- One of two posts that hold an air cylinder 17 mm off a dispensing valve's aluminium body.
- Datum: the body's rear face. The body has a socket of 6.5 mm bore to 7.5 mm deep, then 6.3 mm to a flat floor at 8 mm.
- The cylinder's face is 17 mm behind the datum. Its counterbore is 6.5 mm across and 4.5 mm deep, with a 4.5 mm hole in the floor.
- An M4 screw runs through the post and clamps cylinder to body with about 1,250 N.
- The post stays in the body when the cylinder comes off. The cylinder must be able to shift by 0.05 mm to each side before clamping.
- Worst side load: 50 N per post, 44 mm from the datum.
- Both posts must hold the cylinder square.
- 3,000 a year, indoors.

The three depths add up: 4.5 + 17 + 8 = 29.5 mm, so the sleeve stands on both floors and carries the whole clamp force.

It is turned from 420 bar, quenched and tempered to a yield of 600 MPa. Outside it is 6.4 mm, which gives the cylinder its 0.1 mm of play, and the 4.2 mm bore clears the screw. At the body's face the push makes 50 × 44 = 2,200 N mm. Over a section modulus of 21 mm³ that is 105 MPa, and clamping adds 1,250/18.3 = 68 MPa.

The end in the body grows to 6.52 mm, a press fit of 0.02 mm that keeps the sleeve there. This land starts just inside the socket. A 6.2 mm nose, 0.7 mm long, starts the sleeve straight and clears the narrower bottom of the socket. The two sleeves of a valve are faced as a pair within 0.02 mm, so the cylinder stands square.

The model, in CadQuery:

```python
"""Spacer sleeve. It stands on z = 0 in the cylinder's counterbore, and z runs into the body, whose rear face lies at z = 21.5."""

import cadquery as cq

EDGE = 0.3  # broken edge and small lead-in
FINE_EDGE = 0.15  # the same beside a narrow face that bears or seals
LEAD = 0.5  # lead-in of small threads and pilots
CORNER_BORE_D = 6.5
CORNER_BORE_DEPTH = 4.5
SPACER_L = 17
TIE_SLEEVE_D, TIE_SLEEVE_BORE = CORNER_BORE_D - 0.1, 4.2  # the play lets the cylinder shift before it is clamped
TIE_SOCKET_L, TIE_PRESS_D = 8, CORNER_BORE_D + 0.02  # in the body
TIE_SLEEVE_LEAD = (6.2, 0.7)
TIE_SLEEVE_L = CORNER_BORE_DEPTH + SPACER_L + TIE_SOCKET_L  # the two are faced as a pair, within 0.02

TIE_PRESS_Z = TIE_SLEEVE_L - TIE_SOCKET_L + EDGE

# diameter and z along the half section
TIE_SLEEVE_SECTION = [
    (TIE_SLEEVE_BORE, 0),
    (TIE_SLEEVE_D - 2 * FINE_EDGE, 0),
    (TIE_SLEEVE_D, FINE_EDGE),
    (TIE_SLEEVE_D, TIE_PRESS_Z),
    (TIE_PRESS_D, TIE_PRESS_Z + EDGE),
    (TIE_PRESS_D, TIE_SLEEVE_L - TIE_SLEEVE_LEAD[1] - LEAD),
    (TIE_SLEEVE_LEAD[0], TIE_SLEEVE_L - TIE_SLEEVE_LEAD[1]),
    (TIE_SLEEVE_LEAD[0], TIE_SLEEVE_L),
    (TIE_SLEEVE_BORE, TIE_SLEEVE_L),
]

sleeve = (
    cq.Workplane("XZ")
    .polyline([(d / 2, z) for d, z in TIE_SLEEVE_SECTION])
    .close()
    .revolve(360, (0, 0, 0), (0, 1, 0))
)

result = sleeve
```
